A slim direct-drive motor turns the scanner and searchlight axes of a drone, and its housing must keep rotor and stator concentric, with only 0.6 mm of air between them. From the front face, which is screwed to walls of 2 to 3 mm by three M3 screws on a 40 mm circle, there follow a 17 × 26 × 5 mm ball bearing at 1 mm, a 50 mm stator at 10.5 mm whose stack is 8 mm long and whose 46.8 mm windings stand out 4 mm at both ends, a 50.8 mm circuit board at 25 mm, and a cap with a 50.95 mm spigot that holds the rear bearing, its flange at 35 mm and its three radial M2.5 screws at 32 mm. The load turned weighs up to 1 kg at 67 mm ahead of the face, at 2 g; the yearly number is 480.

Concentricity decides the process. Bearing seat, stator seat and cap seat are all bored from the rear in one chucking, so they share one axis. Aluminium 6061-T6 turns well, is light and leads the motor's heat away.

- The bores step outward toward the rear: 25.99 mm for the bearing, 48 mm round the front windings, 50.05 mm for the stator and 51 mm for the cap. Everything goes in from one end, and the step from 48 to 50.05 mm stops the stator.
- A 1 mm lip of 23 mm bore holds the bearing's outer ring at the front.
- The outside is 54 mm, which leaves 2 mm of wall round the stator and 1.5 mm round the cap.
- The front is 6 mm thick, the full depth of the M3 threads. Between them three curved pockets, 4.8 mm deep, take out mass.
- The load's moment is 1 kg × 20 m/s² × 67 mm = 1.3 N m, small for a closed ring like this.

The model, in CadQuery:

```python
"""Drive housing."""

import math
import cadquery as cq

DRIVE_D = 54
DRIVE_L = 36.5
DRIVE_FRONT = 6
DRIVE_BEARING = (17, 26, 5)
DRIVE_STACK_Z = 10.5
DRIVE_BOARD_Z = 25
DRIVE_CAP_FLANGE = 1.5
DRIVE_PILOT = 51
CAP_SCREW_Z = 32
HOUSING_POCKET = 4.8
CAP_POCKET = (38.5, 8.5, 70, 5.5)
STATOR_D = 50
CLEARANCE = {2.2: 2.5, 2.5: 2.9, 2.9: 3.3, 3: 3.4, 4: 4.5, 6: 6.4, 12: 12.3}


def sin(degrees):
    return math.sin(math.radians(degrees))


def cos(degrees):
    return math.cos(math.radians(degrees))


def polar(radius, angle, centre=(0, 0)):
    return centre[0] + radius * cos(angle), centre[1] + radius * sin(angle)


def circle_of(diameter, count, first=0):
    return [polar(diameter / 2, first + 360 * k / count) for k in range(count)]


DRIVE_HOLES = circle_of(40, 3, 90)
CAP_SCREWS = [cq.Plane(origin=(*polar(DRIVE_D / 2, angle), CAP_SCREW_Z), xDir=(0, 0, 1), normal=(*polar(1, angle), 0))
              for angle in (90, 210, 330)]


def turned(profile):
    """A solid about z from its half section, as (diameter, z)."""
    return (
        cq.Workplane("XZ")
        .polyline([(d / 2, z) for d, z in profile])
        .close()
        .revolve(360, (0, 0, 0), (0, 1, 0))
    )


_, BEARING_D, BEARING_W = DRIVE_BEARING
BEARING_SEAT = BEARING_D - 0.01
DRIVE_HOUSING_L = DRIVE_L - DRIVE_CAP_FLANGE
HOUSING_INSIDE = [(DRIVE_PILOT + 0.6, DRIVE_HOUSING_L), (DRIVE_PILOT, DRIVE_HOUSING_L - 0.3), (DRIVE_PILOT, DRIVE_BOARD_Z),
                  (STATOR_D + 0.05, DRIVE_BOARD_Z), (STATOR_D + 0.05, DRIVE_STACK_Z), (48, DRIVE_STACK_Z), (48, DRIVE_FRONT), (BEARING_D + 0.6, DRIVE_FRONT),
                  (BEARING_SEAT, DRIVE_FRONT - 0.3), (BEARING_SEAT, DRIVE_FRONT - BEARING_W), (23, DRIVE_FRONT - BEARING_W), (23, 0)]


def drive_pockets(depth):
    """They lighten the housing's front and the cap, between the screws."""
    circle, width, angle, _ = CAP_POCKET
    inner, outer = (circle - width) / 2, (circle + width) / 2
    pockets = cq.Workplane("XY")
    for middle in (30, 150, 270):
        start, end = middle - angle / 2, middle + angle / 2
        pockets = (
            pockets.moveTo(*polar(outer, start))
            .threePointArc(polar(outer, middle), polar(outer, end))
            .threePointArc(polar(width / 2, end + 90, polar(circle / 2, end)), polar(inner, end))
            .threePointArc(polar(inner, middle), polar(inner, start))
            .threePointArc(polar(width / 2, start - 90, polar(circle / 2, start)), polar(outer, start))
            .close()
        )
    return pockets.extrude(depth)


housing = (
    turned([(DRIVE_D - 0.8, 0), (DRIVE_D, 0.4), (DRIVE_D, DRIVE_HOUSING_L), *HOUSING_INSIDE])
    .cut(drive_pockets(HOUSING_POCKET))
    .cut(cq.Workplane("XY").pushPoints(DRIVE_HOLES).circle(3 / 2).extrude(DRIVE_FRONT))
)
for plane in CAP_SCREWS:
    housing = housing.cut(cq.Workplane(plane).circle(CLEARANCE[2.5] / 2).extrude(3, both=True))

result = housing
```
